We need an adapter between a servo motor and the flange above it, at the shoulder of a small robot. Take the motor's face as z = 0, shaft up. The motor has a 60 mm square flange, a 50 mm pilot 3 high, four holes for M4 on a 70 circle at 45°, and an 11 mm shaft with its own seal.

The flange's underside is at z 8. It has a 52 mm bore and M4 threads on the same 70 circle; the screws come from below, through the motor. A reducer cam, 50.4 mm over its long axis, goes on the shaft after your part and must pass that bore. The cam's hub is 23 mm across and starts at z 14.

The adapter centres the motor in the bore and keeps the reducer's grease from getting out at either face; 1.5 mm O-ring cord is in stock. Everything hangs in an 82 mm hole. The motor weighs 0.95 kg and reacts under 2 N m. 600 a year.

The motor's pilot is 50 mm and the bore has to be 52 mm for the cam, so this ring makes up the difference. It is round throughout and lightly loaded: turned 6061, with four drilled holes.

The body is 79 mm across, the same as the motor's corners, which clears the 82 mm hole. It is 8 mm thick to reach the flange. Above it a spigot of 51.98 mm enters the bore by 5 mm and ends at z 13, 1 mm below the cam's hub. A 30 mm bore leaves room round the shaft.

There are two ways out for grease. Round the spigot I cut a groove 2 mm wide with a 49.7 mm floor. That leaves 1.15 mm for the 1.5 mm cord, a squeeze of 23 %. Round the motor's pilot a rebate of 54 mm, also 1.15 mm deep, holds the second ring against the motor's face.

CAD program (CadQuery, mm):

```python
"""J1 adapter."""

import cadquery as cq

CLEAR = {3: 3.4, 4: 4.5, 5: 5.5}

LEAD_IN = 0.5
FIT = 0.02  # play of a spigot in its H7 seat, off the spigot
GROOVE_W = 2
GROOVE_DEPTH = 1.15

SERVO_CORNER_D = 79
SERVO_PILOT_D = 50
SERVO_PILOT_H = 3
SERVO_SCREWS_D = 70
FLANGE_BORE = 52  # passes the wave generator's long axis, 50.4
J1_ADAPTER_T = 8
J1_SPIGOT_H = 5
J1_ADAPTER_BORE = 30

J1_ADAPTER_H = J1_ADAPTER_T + J1_SPIGOT_H
J1_GROOVE_D, J1_GROOVE_Z = FLANGE_BORE - 2 * GROOVE_DEPTH, J1_ADAPTER_T + (J1_SPIGOT_H - GROOVE_W) / 2

# Flange and spigot
flange = cq.Workplane("XY").circle(SERVO_CORNER_D / 2).extrude(J1_ADAPTER_T).edges("%CIRCLE").chamfer(LEAD_IN)
spigot = (
    cq.Workplane("XY", origin=(0, 0, J1_ADAPTER_T))
    .circle((FLANGE_BORE - FIT) / 2)
    .extrude(J1_SPIGOT_H)
    .faces(">Z").edges().chamfer(LEAD_IN)
)
adapter = flange.union(spigot)

# Bore and the seat of the servo's pilot, with a groove at its mouth
bore = cq.Workplane("XY").circle(J1_ADAPTER_BORE / 2).extrude(J1_ADAPTER_H)
seat = cq.Workplane("XY").circle(SERVO_PILOT_D / 2).extrude(SERVO_PILOT_H + 0.5)
seat_groove = cq.Workplane("XY").circle(SERVO_PILOT_D / 2 + GROOVE_W).extrude(GROOVE_DEPTH)
adapter = adapter.cut(bore).cut(seat).cut(seat_groove)

# Lead-in chamfers of the bore, the seat and the groove's mouth
adapter = adapter.edges("%CIRCLE").edges(cq.selectors.RadiusNthSelector(0)).chamfer(LEAD_IN)
adapter = (
    adapter.edges("%CIRCLE")
    .filter(lambda e: abs(e.radius() - SERVO_PILOT_D / 2) < 0.01 and abs(e.Center().z - GROOVE_DEPTH) < 0.01)
    .chamfer(LEAD_IN)
)
adapter = (
    adapter.faces("<Z").edges(cq.selectors.RadiusNthSelector(0))
    .chamfer(min(LEAD_IN, 0.4 * GROOVE_DEPTH))
)

# Groove around the spigot
spigot_groove = (
    cq.Workplane("XY", origin=(0, 0, J1_GROOVE_Z))
    .circle((FLANGE_BORE + 1) / 2)
    .circle(J1_GROOVE_D / 2)
    .extrude(GROOVE_W)
)
adapter = adapter.cut(spigot_groove)

# Screw holes
screws = (
    cq.Workplane("XY")
    .polarArray(SERVO_SCREWS_D / 2, 45, 360, 4)
    .circle(CLEAR[4] / 2)
    .extrude(J1_ADAPTER_T)
)
result = adapter.cut(screws)
```
